In a generator's switch cabinet, a partition must shut the live compartment from below while letting cables rise into it. The cabinet is 616 mm wide inside and 236 mm deep from its back wall to its front lips. From the middle of the back wall, with x to the left as seen from the door, four single-core cables of 476 A pass at x = ±35 and ±105 mm, 174.5 mm forward, in grommets for 50.5 mm holes. An M25 gland sits at x = -275, 98 mm forward, and two M20 glands at x = 215 and 260, 108 mm forward. A removable front shield stands 2 mm ahead of that depth and ends 19 mm below the partition's top; no finger may pass between them. Yearly need: 200.

Each large cable carries alternating current alone. A closed ring of steel round one of them would heat up, so a 4 mm slit, 210 mm long, joins the four grommet holes into one opening. The steel round it then encloses all four conductors, whose currents cancel.

The shelf is a laser-cut tray of 2 mm DC01, 616 x 236 mm, filling the cabinet from wall to wall. Its edges fold down 20 mm on all four sides. They stiffen the sheet, give faces to weld to the cabinet, and let the front shield lap over the edge, 2 mm ahead of it. Between neighbouring grommet holes 19.5 mm of sheet remains, cut only by the slit. The gland holes are 25.3 and 20.3 mm, 0.3 mm over their threads. The shelf is painted with the cabinet.

The model, in build123d:

```python
"""Cable shelf. Shuts the live room from below. The load cables pass it in grommets, in holes that a slit joins. y is down from its top face, and z is forward from the cabinet's back wall."""

from functools import cache
from build123d import *

X, Y, Z = Vector(1, 0, 0), Vector(0, 1, 0), Vector(0, 0, 1)
CUT = Mode.SUBTRACT
SKIN = 2
FLANGE = 46
CABINET_W = 620
CABINET_D = 240
PLATE_Y = 122
BAR_LIFT = 30
BAR_T = 10
BAR_PITCH = 70
SHELF_Z = 190
SHELF_FLANGE = 20
GROMMET_HOLE = 50.5
SHELF_GLAND = (-275, 100, SHELF_Z, 25)
SITE_GLANDS = [(x, 110, SHELF_Z, 20) for x in (215, 260)]
LUG_D = 29
SLIT = 4  # between the holes of single-core cables


def oblong(w, h, at=((0, 0),), r=0):
    with BuildSketch() as sketch, Locations(*at):
        RectangleRounded(w, h, r) if r else Rectangle(w, h)
    return sketch.sketch


def discs(d, at=((0, 0),), bore=0):
    with BuildSketch() as sketch, Locations(*at):
        Circle(d / 2)
        if bore:
            Circle(bore / 2, mode=CUT)
    return sketch.sketch


@cache
def section(path, t, r=None):
    """Cross-section of folded sheet: the metal lies left of the path, and each bend has the inner radius r."""
    r = r or t
    points = [Vector(p) for p in path]
    ways = [(b - a).normalized() for a, b in zip(points, points[1:])]
    left = [Z.cross(way) for way in ways]
    mitres = [left[0], *((m + n) / (1 + m.dot(n)) for m, n in zip(left, left[1:])), left[-1]]
    far = [p + m * t for p, m in zip(points, mitres)]
    with BuildSketch() as sketch:
        Polygon(*points, *far[::-1], align=None)
        for p, q, a, b in zip(points[1:], far[1:], ways, ways[1:]):
            outer, inner = (p, q) if a.cross(b).Z > 0 else (q, p)
            fillet(sketch.vertices().sort_by_distance(inner)[0], r)
            fillet(sketch.vertices().sort_by_distance(outer)[0], r + t)
    return sketch.sketch


def prism(sketch, axis, start, end, mode=Mode.ADD):
    """Extrudes a sketch along an axis. Its coordinates are (y, z) along X, (x, z) along Y and (x, y) along Z."""
    plane = Plane.YZ if axis is X else Plane.XZ if axis is Y else Plane.XY
    extrude(Pos(axis * min(start, end)) * plane.location * sketch, amount=abs(end - start), dir=axis, mode=mode)


def block(xs, ys, zs, mode=Mode.ADD, r=0):
    with BuildPart() as box:
        with Locations(tuple(sum(span) / 2 for span in (xs, ys, zs))):
            Box(*(abs(b - a) for a, b in (xs, ys, zs)))
        if r:
            fillet(box.edges(), r)
    add(box.part, mode=mode)


def rod(start, way, length, d, mode=Mode.ADD):
    with Locations(Plane(origin=start, z_dir=way)):
        Cylinder(d / 2, length, align=(Align.CENTER, Align.CENTER, Align.MIN), mode=mode)


def fold(a, b, out, up, depth, lip=0, t=SKIN):
    """A flange on the edge a to b of a sheet's outer face, folded toward up; a lip turns outward (+) or inward (-)."""
    run = Vector(b) - Vector(a)
    path = ((-2 * t - 1, 0), (0, 0), (0, depth), (lip, depth))[: 4 if lip else 3]
    extrude(Plane(origin=a, x_dir=out, z_dir=out.cross(up)).location * section(path, t), amount=run.length, dir=run.normalized())


def tray(w, h, depth=FLANGE, t=SKIN, sides="LRBT"):
    """A panel with its face on y = 0, centred in x, from z = 0 up, with flanges toward +y (left, right, bottom, top)."""
    x0, x1 = -w / 2 + 2 * t * ("L" in sides), w / 2 - 2 * t * ("R" in sides)
    z0, z1 = 2 * t * ("B" in sides), h - 2 * t * ("T" in sides)
    block((x0, x1), (0, t), (z0, z1))
    edges = {
        "L": ((-w / 2, 0, z0), (-w / 2, 0, z1), -X),
        "R": ((w / 2, 0, z0), (w / 2, 0, z1), X),
        "B": ((x0, 0, 0), (x1, 0, 0), -Z),
        "T": ((x0, 0, h), (x1, 0, h), Z),
    }
    for side in sides:
        fold(*edges[side], Y, depth, t=t)


BAR_XS = [BAR_PITCH * (k - 1.5) for k in range(4)]
CABLE_Y = PLATE_Y + BAR_LIFT + BAR_T + LUG_D / 2

with BuildPart() as part:
    tray(CABINET_W - 2 * SKIN, CABINET_D - 2 * SKIN, SHELF_FLANGE)
    prism(discs(GROMMET_HOLE, [(x, CABLE_Y - SKIN) for x in BAR_XS]), Y, 0, SKIN, CUT)
    prism(oblong(3 * BAR_PITCH, SLIT, [(0, CABLE_Y - SKIN)]), Y, 0, SKIN, CUT)
    for x, y, _, d in (SHELF_GLAND, *SITE_GLANDS):
        rod((x, 0, y - SKIN), Y, SKIN, d + 0.3, CUT)

result = part.part
```
